A small belt pulley runs between two bearings, each in its own plate. Four posts hold the two plates apart and in line.

- The plates are 8 mm thick, and their inner faces must stand 40 mm apart.
- Each post position has a round seat in both inner faces, 3.5 mm deep, with a 4.5 mm hole through its floor. Two positions have 7.0 mm seats and line the plates up; the other two have 7.5 mm seats. The first two lie 56 mm apart.
- M4 screws come through these holes from outside and reach 8 to 10 mm past the inner faces.
- At two positions the back of the belt runs 6.6 mm from the post's axis.
- One plate is fixed to the machine. The free one takes up to 310 N sideways from its bearing. Where the motor is bolted to the free plate, it also twists that plate about the pulley's axis with up to 6.7 N·m.
- Indoor use, dry.
- 720 posts a year, all alike.

The post sets a distance and a line, so its shoulders and spigots must be true to each other. That makes it a turned part. I use 6061-T6 bar, 10 mm across, which leaves 1.6 mm to the belt.

The shoulders lie 40 mm apart. A spigot at each end is 6.95 mm across and 3 mm long. It fits the 7.0 mm seats closely, stays 0.5 mm off their floor, and drops loosely into the 7.5 mm ones, so one post serves all four places.

Both ends are tapped M4, 15 mm deep from the spigot's end. The longest screw uses 13 mm of that.

If only the two close-fitting posts carried the load, each would take 155 N of the 310 N, and the motor's twist would add 6.7 / 0.056 = 120 N to one of them. With both at once, that post would bend with 275 N × 20 mm = 5.5 N·m at its ends. The bored 10 mm section has 96 mm³, which gives 57 MPa, far below the alloy's yield.

The part in CadQuery (millimetres):

```python
"""Cage post."""

import math
import cadquery as cq

PITCH = {2: 0.4, 2.5: 0.45, 3: 0.5, 4: 0.7, 5: 0.8, 6: 1, 8: 1.25, 10: 1.5}
CAGE_POST = (10, 40)
CAGE_SPIGOT = (7, 3)
CAGE_THREAD = 15


def tapped(d, start, end):
    """Blind threads from start to end, drilled two pitches deeper."""
    way, core = math.copysign(1, end - start), (d - PITCH[d]) / 2
    floor = end + way * 2 * PITCH[d]
    return (
        cq.Workplane("XZ")
        .polyline([(0, start), (d / 2, start), (d / 2, end), (core, end), (core, floor), (0, floor + way * 0.6 * core)])
        .close()
        .revolve(360, (0, 0), (0, 1))
    )


(d, long), spigot, deep = CAGE_POST, CAGE_SPIGOT[0] - 0.05, CAGE_SPIGOT[1]
low, high = -deep, long + deep

post = (
    cq.Workplane("XY")
    .circle(d / 2)
    .extrude(long)
    .union(cq.Workplane("XY", origin=(0, 0, low)).circle(spigot / 2).extrude(high - low))
    .faces("<Z or >Z")
    .edges()
    .chamfer(0.4)
    .cut(tapped(4, low, low + CAGE_THREAD))
    .cut(tapped(4, high, high - CAGE_THREAD))
)

result = post
```
